A drone's battery connector comes up through a 45 x 15 mm opening in the top cover, with 4.5 mm corners, and rain on the deck must not reach it when the battery is in place. Round the opening the cover has a flat raised face of 56 x 26 mm, and the seated battery's flat underside stops 2 mm above it; two screw heads stand out of that underside 33 mm to each side of the connector's centre. The battery weighs about 50 N, also has to settle on four rubber feet that stand on the deck, and is changed several times a day; 150 seals are needed a year. Along the battery, the feet stand 152 mm to either side of its middle and the connector 134 mm to one side. Once the battery is down, a lock at each end draws it 0.3 mm into the feet.

The seal closes a 2 mm gap again and again, and must not hold the battery off its feet. Soft foam 3 mm thick is squeezed by a third, which also takes up small differences in height.

Width decides the force. A ring 4 mm wide has about 500 mm² of face. If the foam pushes back with 50 kPa, that is 25 N. The ring lies near one end of the battery, where the feet carry only half the weight, 25 N. When the battery meets its feet, the gap is still 2.3 mm and the foam is squeezed by 0.7 mm, not 1 mm, so it pushes with about 25 x 0.7 = 17.5 N and takes 17.5 x (134 + 152) / 304 = 16.5 N of that. So the foam lets the weight bring this end down onto its feet, with about 8.5 N to spare, and the lock then draws it the last 0.3 mm; a much firmer foam would leave the whole task to the lock. The connector's contacts also resist as they slide together: if they need more than those 8.5 N, the battery must be pressed down before it is locked. A ring three times as wide would have about 1,800 mm² and push with 90 N, and the battery would ride on it.

The inside follows the opening at 45 x 15 mm. The outside is 53 x 23 mm, which leaves 1.5 mm of the raised face free all round and stays more than 3 mm from the screw heads. It is a flat ring, so it is die cut from sheet: closed-cell foam, which keeps water out, with an adhesive back that holds it on the raised face when the battery is lifted off.

The model, in OpenSCAD:

```openscad
// Port gasket. On the deck's collar, round the connector; so narrow that the battery's weight squeezes it

$fn = 96;

PORT_GASKET_T = 3;
PORT_GASKET_W = 4;
PORT_BODY = [42, 12];
PORT_FLOAT = 1;

eps = 0.01;


module rounded(width, length, radius) {
    offset(r = radius)
        square([width - 2 * radius, length - 2 * radius], center = true);
}


module port_window(play) {
    rounded(PORT_BODY[0] + 2 * play, PORT_BODY[1] + 2 * play, 3 + play);
}


module gasket() {
    difference() {
        linear_extrude(PORT_GASKET_T)
            port_window(PORT_FLOAT + 0.5 + PORT_GASKET_W);
        translate([0, 0, -eps])
            linear_extrude(PORT_GASKET_T + 2 * eps)
                port_window(PORT_FLOAT + 0.5);
    }
}

gasket();
```
